- Closes the front of a robot's arm, which sweeps sideways over a bench at 300 mm/s while people work near it.
- Datum: the front edge of the arm's two side walls, 1.5 mm aluminium sheet, 152 mm apart over their outsides and 173 mm high.
- The arm's top and floor run on forward of the datum and are cut to follow whatever outline the nose gets. The top joins it permanently.
- Inside, only a thin brush strip under the top reaches past the datum: by 28 mm, and to 5 mm from one wall's outer face.
- A fixed clear guard stands 75 mm ahead of the datum.
- Load: an occasional knock. Damp air, wiped often; finished together with the arm's cover.
- 40 a year.

A hand may meet this piece from the side, so it has no sharp corner. One strip of 1.5 mm 5052 sheet runs from wall to wall: straight at the sides, round two corners of R 20, and across the front in a shallow curve of R 230. The curve also stiffens a front that would drum if it were flat.

It stands 52 mm ahead of the side walls at its middle, which leaves 23 mm to the guard.

At 40 a year a pressed or moulded nose would need a tool. This one is laser-cut as a rectangle. Its front is rolled, and its corners are then bent in a press brake over a stock round punch, as R 20 is too tight for common sheet rolls. It is cut 173 mm high like the walls and has the same thickness, so it meets them flush and is welded to them and to the edge of the top. After welding, its upper edge is dressed to R 3 all the way from wall to wall, because the walls bend into the top with R 3 outside: left square, its ends would stand up to 1.2 mm proud of that bend, as a sharp corner. The dressing also takes 0.4 mm off the edge of the top, and leaves 0.9 mm of metal over the joint's inner corner, so the top is welded right through. The whole cover is then powder-coated in one go. The 5052 alloy rolls and welds without cracking.

The part in build123d (millimetres):

```python
"""Arm nose. The side walls' front edge is at y = -278, and the front looks to -y; x = 0 is midway between the walls, z = 0 at their lower edge."""

import math
from build123d import *

UP = (0, 0, 1)
SHEET_T, BEND_R = 1.5, 1.5  # the walls bend into the top with BEND_R inside
ARM_W = 152
ARM_Z = 615
ARM_TOP = 788
SEAM_Y, NOSE_Y, NOSE_ANGLE, NOSE_R, NOSE_CORNER_R = -278, -330, 14, 230, 20


def nose_line(inset, back):
    """Corners and radii of the nose's plan, that far inside its skin, from y = back round to it again."""
    x, lean = ARM_W / 2 - inset, math.radians(NOSE_ANGLE)
    tip = NOSE_Y + inset - (NOSE_R - inset) * (1 / math.cos(lean) - 1)
    corner = tip + x * math.tan(lean)
    return [(-x, back), (-x, corner), (0, tip), (x, corner), (x, back)], [r - inset for r in (NOSE_CORNER_R, NOSE_R, NOSE_CORNER_R)]


def nose_plan(inset, back):
    points, radii = nose_line(inset, back)
    with BuildSketch() as plan:
        with BuildLine():
            FilletPolyline(points, radius=radii)
            Line(points[-1], points[0])
        make_face()
    return plan.sketch


with BuildPart() as part:
    extrude(nose_plan(0, SEAM_Y), ARM_TOP - ARM_Z, dir=UP)
    # The upper edge, all but the open back, is dressed to the walls' bend after welding
    fillet(part.edges().group_by(Axis.Z)[-1].sort_by(Axis.Y)[:-1], SHEET_T + BEND_R)
    extrude(nose_plan(SHEET_T, SEAM_Y), ARM_TOP, dir=UP, mode=Mode.SUBTRACT)  # leaves the sheet

result = part.part
```
